- Closes the underside of a 22.9 x 12.3 mm servo, protects its circuit board and lets the lead out.
- Datum: plan centre, x toward the motor, heights from the servo's underside. The housing above starts at 5.6 mm.
- That housing has 1.3 mm holes in all four corners, at (±9.95, ±4.65).
- Two 1 x 20 mm screws come from below at (9.95, -4.65) and (-9.95, 4.65). Their tips must reach 21.2, and the 0.83 mm heads may not stand proud.
- The motor, 10 mm round with flats 8 mm apart toward ±x, is centred at (6.3, 0) and reaches down into this cover, to 3.95.
- The board, x = -8.8 to 10.0 and 9.6 mm wide, has its corners cut off at 45°, by 1.3 mm at the lead's end and 2.2 mm at the motor's. It hangs from the motor with its underside at 3.15. Solder legs reach down to 2.1. Tightening the screws must not load it, but a drop may push it down.
- The lead is three 1.1 mm cores side by side, leaving at -x just under the 5.6 mm face. People will tug it.
- 2,000,000 a year, matching a clear housing.

Three things pull on this cover: screw heads, a board that mustn't be bent and a lead that gets tugged. It is a clear ABS moulding, a tray with a 1.05 mm floor and 0.6° draft.

- **Corners.** Each is scooped out 1.2 mm deep at 3.3 mm radius, so a 0.83 mm head stays above the underside. This also sets the screw tip at 1.2 + 20 = 21.2 mm.
- **Ledges.** Beside the corner posts, the plastic over each scoop ends at 2.85 mm, 0.3 mm under the board. Clamping never reaches the board, and in a drop the ledges catch its corners.
- **Lead notch.** 3.5 mm wide and 0.9 high for cores of 1.1 mm. The housing above squeezes them by 0.2 mm, which keeps a tug off the solder.
- **Pegs.** The two corners without screws get 1.18 mm pegs, with 0.12 mm of play. Their posts are cored from below with 0.8 mm holes, so they don't sink.

The model, in FreeCAD:

```python
"""Bottom cover."""

from math import atan2, degrees, radians, sqrt, tan

import FreeCAD as App
import Part
from FreeCAD import Vector

DRAFT = 0.6
LENGTH, WIDTH, WALL, CORNER_R, EDGE_R = 22.9, 12.3, 1.05, 0.5, 0.25
LOWER_SEAM = 5.6
DECK = 16.0
CORNER_INSET = 1.5
CORNER_POST_R = 1.5
RECESS_R, RECESS_H = 3.3, 1.2
CASE_HOLE_D = 1.1
CASE_HOLE_MOUTH = 1.3
PILOT_D = 0.8
PEG_PLAY = 0.12
PEG_H = 1.0
LEAD_IN = 0.15
MESH_1 = (0.2, 9, 47)
MESH_4 = (0.4, 7, 23)
OUTPUT_X = -5.3
PIN_X = OUTPUT_X + MESH_4[0] * (MESH_4[1] + MESH_4[2]) / 2
MOTOR_X = PIN_X + MESH_1[0] * (MESH_1[1] + MESH_1[2]) / 2
MOTOR_D = 10.0
MOTOR_FLATS = 8.0
MOTOR_L = 11.0
MOTOR_Z = DECK - WALL - MOTOR_L
BOARD_T = 0.8
BOARD_GAP = 0.3  # it hangs on the motor, clear of the bottom cover's ledges, so that the screws never bend it
LEDGE_Z = MOTOR_Z - BOARD_T - BOARD_GAP
NOTCH_W = 3.5
NOTCH_H = 0.9
SCREW_X, SCREW_Y = LENGTH / 2 - CORNER_INSET, WIDTH / 2 - CORNER_INSET
SCREWS = [(SCREW_X, -SCREW_Y), (-SCREW_X, SCREW_Y)]
PEGS = [(SCREW_X, SCREW_Y), (-SCREW_X, -SCREW_Y)]
CORNERS = [(x, y) for x in (-LENGTH / 2, LENGTH / 2) for y in (-WIDTH / 2, WIDTH / 2)]


def draft(height):
    """How far a drafted wall moves inward over a height."""
    return height * tan(radians(DRAFT))


def four_corners(start, middle, end, z):
    """A closed outline with the same arc, given by three points, in each of its corners."""
    arcs = []
    for sx, sy in ((1, 1), (-1, 1), (-1, -1), (1, -1)):
        points = [Vector(sx * x, sy * y, z) for x, y in (start, middle, end)]
        arcs.append(points if sx * sy > 0 else points[::-1])
    edges = []
    for arc, following in zip(arcs, arcs[1:] + arcs[:1]):
        edges.append(Part.Arc(*arc).toShape())
        edges.append(Part.LineSegment(arc[2], following[0]).toShape())
    return Part.Wire(edges)


def case_outline(z):
    inset = draft(LOWER_SEAM - z)
    x, y, r = LENGTH / 2 - inset, WIDTH / 2 - inset, CORNER_R - inset
    bulge = r - r / sqrt(2)
    return four_corners((x, y - r), (x - bulge, y - bulge), (x - r, y), z)


def case_room(z, at, r):
    """The inside of the case, without a round about a point in each corner."""
    inset = WALL + draft(LOWER_SEAM - z)
    x, y = LENGTH / 2 - inset, WIDTH / 2 - inset
    start = (x, at[1] - sqrt(r**2 - (x - at[0]) ** 2))
    middle = (at[0] - r / sqrt(2), at[1] - r / sqrt(2))
    end = (at[0] - sqrt(r**2 - (y - at[1]) ** 2), y)
    return four_corners(start, middle, end, z)


def motor_outline(z, more):
    """The motor's side between the corner posts; the rest of it lies within the room."""
    r, flat, back = MOTOR_D / 2 + more, MOTOR_FLATS / 2 + more, MOTOR_D / 10
    middle = (flat + back) / 2

    def point(x, side):
        return Vector(MOTOR_X + x, side * sqrt(r**2 - x**2), z)

    return Part.Wire([
        Part.Arc(point(back, -1), point(middle, -1), point(flat, -1)).toShape(),
        Part.LineSegment(point(flat, -1), point(flat, 1)).toShape(),
        Part.Arc(point(flat, 1), point(middle, 1), point(back, 1)).toShape(),
        Part.LineSegment(point(back, 1), point(back, -1)).toShape(),
    ])


def motor_side_groove(at, width, z, height):
    # Beside the motor a corner's hole opens into its pocket, as a wall there would be too thin
    r = width / 2
    a, b, c, d = Vector(0, r, 0), Vector(0, -r, 0), Vector(width, -r, 0), Vector(width, r, 0)
    outline = Part.Wire([
        Part.Arc(a, Vector(-r, 0, 0), b).toShape(),
        Part.LineSegment(b, c).toShape(),
        Part.LineSegment(c, d).toShape(),
        Part.LineSegment(d, a).toShape(),
    ])
    groove = Part.Face(outline).extrude(Vector(0, 0, height))
    groove.rotate(Vector(0, 0, 0), Vector(0, 0, 1), degrees(atan2(-at[1], MOTOR_X - at[0])))
    groove.translate(Vector(at[0], at[1], z))
    return groove


def pegs(z, d):
    """Two locating pegs that stand on the level z."""
    both = []
    for x, y in PEGS:
        peg = Part.makeCylinder(d / 2, PEG_H, Vector(x, y, z))
        top = [e for e in peg.Edges if e.CenterOfMass.z > z + PEG_H - 0.01]
        both.append(peg.makeChamfer(LEAD_IN, top))
    return both


cover = Part.makeLoft([case_outline(LOWER_SEAM), case_outline(0)], True, True)
cover = cover.makeFillet(EDGE_R, [e for e in cover.Edges if e.CenterOfMass.z < 0.01])

# The room, with a ledge over each corner's recess
depth = LOWER_SEAM - LEDGE_Z
post = (SCREW_X, SCREW_Y)
cover = cover.cut(Part.makeLoft([
    case_room(LOWER_SEAM, post, CORNER_POST_R),
    case_room(LEDGE_Z, post, CORNER_POST_R + draft(depth)),
], True, True))
motor_room = WIDTH / 2 - WALL - MOTOR_D / 2
cover = cover.cut(Part.makeLoft([
    motor_outline(LOWER_SEAM, motor_room),
    motor_outline(LEDGE_Z, motor_room - draft(depth)),
], True, True))
cover = cover.cut(motor_side_groove(SCREWS[0], CASE_HOLE_D, LEDGE_Z, depth))
corner = (LENGTH / 2, WIDTH / 2)
well = Part.makeLoft([
    case_room(LEDGE_Z, corner, RECESS_R + WALL),
    case_room(WALL, corner, RECESS_R + WALL + draft(LEDGE_Z - WALL)),
], True, True)
well = well.makeFillet(EDGE_R, [e for e in well.Edges if e.CenterOfMass.z < WALL + 0.01])
cover = cover.cut(well)

# All four corners are scooped out for a screw's head
for x, y in CORNERS:
    cover = cover.cut(Part.makeCone(RECESS_R, RECESS_R - draft(RECESS_H), RECESS_H, Vector(x, y, 0)))
for x, y in SCREWS:
    cover = cover.cut(Part.makeCylinder(CASE_HOLE_D / 2, LOWER_SEAM, Vector(x, y, 0)))
for x, y in PEGS:
    cover = cover.cut(Part.makeCylinder(PILOT_D / 2, LOWER_SEAM - WALL, Vector(x, y, 0)))
cover = cover.multiFuse(pegs(LOWER_SEAM, CASE_HOLE_MOUTH - PEG_PLAY))

# The notch squeezes the ribbon's insulation against the middle case, which keeps a pull off the solder
notch_corner = Vector(-LENGTH / 2 - 3 * WALL / 2, -NOTCH_W / 2, LOWER_SEAM - NOTCH_H)
cover = cover.cut(Part.makeBox(3 * WALL, NOTCH_W, NOTCH_H, notch_corner))

result = cover.removeSplitter()
Part.show(result)
```
